- Keeps a turning hose tube in a pool cleaner's body. The owner undoes it with wet hands, without tools.
- Datum: the stop face on the body, lengths along the axis. The body's outside thread is right-hand, 60°, 62.5 mm over its crests and 58.8 mm at the root, pitch 4, three turns from 3.7. The body ends at 18.
- Inside: a 58.4 mm flange from 19.4 to 23.4, then the tube's 54 mm flange up to 26.
- Sixteen 4 mm balls run on that flange on a 46 mm circle, their tops at 29.6. They pass 150 N to the nut and need about 0.4 mm of end play.
- The tube leaves through the nut at 34.9 mm. A loose wheel's hub begins at 32.4.
- A fixed wall stands 36.5 mm from the axis on one side.
- Sand, chlorine, sun. The shop has a lathe but no unscrewing moulds.
- 30,000 a year.

With no unscrewing mould, the nut is moulded with a plain bore and its thread is cut on the lathe. That also keeps the nut's own moulding shrinkage out of the fit. Acetal cuts cleanly and runs well under wet balls.

The thread has 0.35 mm of radial play against sand and still overlaps the body's by about 1.4 mm. It runs out into a relief. The nut tightens on the body's stop, not on the bearing, so the end play stays at 0.4 mm however hard it is turned.

The top lip is 2.4 mm thick, with a 0.4 mm groove for the balls. Their 150 N acts 6.6 mm inside the wall and bends the lip's root at about 5.5 MPa.

Outside it is 68 mm, which clears the fixed wall by 2.5 mm. Sixteen shallow notches, long and short in turn, give wet fingers a hold. Two slides form the groove under the top ring.

CAD program (FreeCAD, mm):

```python
"""Nut. It is screwed tight against the body's stop, and so leaves the swivel its end play."""

import math
import FreeCAD as App
import Part
from FreeCAD import Vector

DRAFT = 1  # degrees
SLOPE = math.tan(math.radians(DRAFT))
CORE_SLOPE = math.tan(math.radians(0.55))  # on long cores
S_NUT, S_BODY_TOP, S_NUT_TOP = 211, 229, 243
S_OUTER_TIP = 359
THREAD_R, THREAD_PITCH, THREAD_DEPTH, THREAD_CREST, THREAD_FLANK, THREAD_TURNS = 31.25, 4, 1.85, 0.8, 30, 3
S_THREAD, THREAD_PLAY = S_NUT + 3.7, 0.35  # at crest and root, for shrinkage and sand
CARTRIDGE_FLANGE_T = 4
WASHER_T = 1.4
S_OUTER = S_BODY_TOP + WASHER_T + CARTRIDGE_FLANGE_T
HOSE_D, HOSE_TAPER_L = 32, 40  # seat for a 32 mm push-fit hose cuff, 1 degree a side
SWIVEL_FLANGE_T = 2.6
SWIVEL_PLAY = 0.4
BALL_D = 4
BALL_CIRCLE_R = 23
RACE_R, RACE_DEPTH = 2.2, 0.4  # the balls' grooves in the tube's flange and the nut's lip
S_BALLS = S_OUTER + SWIVEL_FLANGE_T - RACE_DEPTH + BALL_D / 2
S_NUT_LIP = S_BALLS + BALL_D / 2 - RACE_DEPTH + SWIVEL_PLAY
NUT_R, NUT_GRIP_L, NUT_RING_R, NUT_RING_L, NUT_GROOVE_R = 34, 25.5, 32.5, 4, 31.5
NOTCHES, NOTCH_W, NOTCH_DEPTH, NOTCH_L = 16, 4, 0.8, (14, 8)
NUT_THREAD_L, NUT_RELIEF_L = 14.5, 6
NUT_ROOT_R, NUT_BORE_R = THREAD_R + THREAD_PLAY, THREAD_R - THREAD_DEPTH + THREAD_PLAY
NUT_THREAD_Z = S_THREAD - S_NUT + THREAD_PLAY * math.tan(math.radians(THREAD_FLANK)) - 0.02
WHEEL_PLAY = 0.4

ORIGIN, Y_AXIS, Z_AXIS = Vector(0, 0, 0), Vector(0, 1, 0), Vector(0, 0, 1)


def outline(points, radius=0, corners=()):
    """A closed polygon on the XZ plane; the radius rounds the corners whose numbers are listed."""
    points = [Vector(x, 0, z) for x, z in points]
    stops = []
    for k, point in enumerate(points):
        if k in corners:
            before = (points[k - 1] - point).normalize()
            after = (points[(k + 1) % len(points)] - point).normalize()
            half = before.getAngle(after) / 2
            setback = radius / math.tan(half)
            middle = point + (before + after).normalize() * (radius / math.sin(half) - radius)
            stops.append((point + before * setback, middle, point + after * setback))
        else:
            stops.append((point,))
    edges = []
    for k, stop in enumerate(stops):
        edges.append(Part.LineSegment(stops[k - 1][-1], stop[0]).toShape())
        if len(stop) == 3:
            edges.append(Part.Arc(*stop).toShape())
    return Part.Wire(edges)


def thread_rib(root, crest, start, turns=THREAD_TURNS):
    """A right-hand 60 degree rib about Z, from the height start, in half turns; its foot sinks into the wall."""
    foot = root - 0.4
    half = THREAD_CREST / 2 + (crest - foot) * math.tan(math.radians(THREAD_FLANK))
    path = Part.makeHelix(THREAD_PITCH, THREAD_PITCH / 2, root)
    profile = outline([(foot, -half), (crest, -THREAD_CREST / 2), (crest, THREAD_CREST / 2), (foot, half)])
    rib = path.makePipeShell([profile], True, True)
    return [rib.rotated(ORIGIN, Z_AXIS, 180 * k).translated(Vector(0, 0, start + k * THREAD_PITCH / 2))
            for k in range(round(2 * turns))]


def race(height):
    """The groove that the balls run in, round a circle at that height."""
    return Part.makeTorus(BALL_CIRCLE_R, RACE_R, Vector(0, 0, height))


def outer_r(station):
    """The outer tube below the hose's seat."""
    return HOSE_D / 2 + HOSE_TAPER_L * SLOPE + (S_OUTER_TIP - HOSE_TAPER_L - station) * CORE_SLOPE


threaded = True

length, lip = S_NUT_TOP - S_NUT, S_NUT_LIP - S_NUT
grip_r, ring, hole = NUT_R - NUT_GRIP_L * SLOPE, length - NUT_RING_L, outer_r(S_NUT_LIP) + WHEEL_PLAY
profile = outline([(NUT_BORE_R + 1.2, 0), (NUT_R, 0), (grip_r, NUT_GRIP_L), (NUT_GROOVE_R, NUT_GRIP_L + 0.05), (NUT_GROOVE_R, ring - 0.3), (NUT_RING_R, ring), (NUT_RING_R - 0.1, length),
                   (hole + 0.05, length), (hole, lip + 0.4), (hole + 0.4, lip), (NUT_BORE_R + 0.15 - lip * CORE_SLOPE, lip), (NUT_BORE_R + 0.15, 1)], radius=1.2, corners=(6, 10))
nut = Part.Face(profile).revolve(ORIGIN, Z_AXIS, 360)
nut = nut.cut(race(lip + RACE_DEPTH - RACE_R))
# The thread runs out into a relief, and bears on the lower flank of the body's. It is cut, not moulded on an unscrewing core
if threaded:
    nut = nut.cut(Part.makeCylinder(NUT_ROOT_R + 0.1, NUT_RELIEF_L, Vector(0, 0, NUT_THREAD_L)))
    nut = nut.cut(thread_rib(NUT_BORE_R, NUT_ROOT_R, NUT_THREAD_Z - 2 * THREAD_PITCH, THREAD_TURNS + 2.5))
# Grip notches, long and short in turn
floor = App.Placement(Vector(NUT_R - NOTCH_DEPTH, 0, 0), App.Rotation(Y_AXIS, -DRAFT) * App.Rotation(Z_AXIS, 90))
notches = []
for k in range(NOTCHES):
    low, half = NUT_GRIP_L - NOTCH_L[k % 2], NOTCH_W / 2
    notch = outline([(0.3 - half, low), (half - 0.3, low), (half + 0.3, length), (-half - 0.3, length)], 1.5, corners=(0, 1))
    notch = Part.Face(notch).extrude(Vector(0, -3, 0)).transformed(floor.toMatrix())
    notches.append(notch.rotated(ORIGIN, Z_AXIS, 360 * k / NOTCHES))
nut = nut.cut(notches)

result = nut
Part.show(result)
```
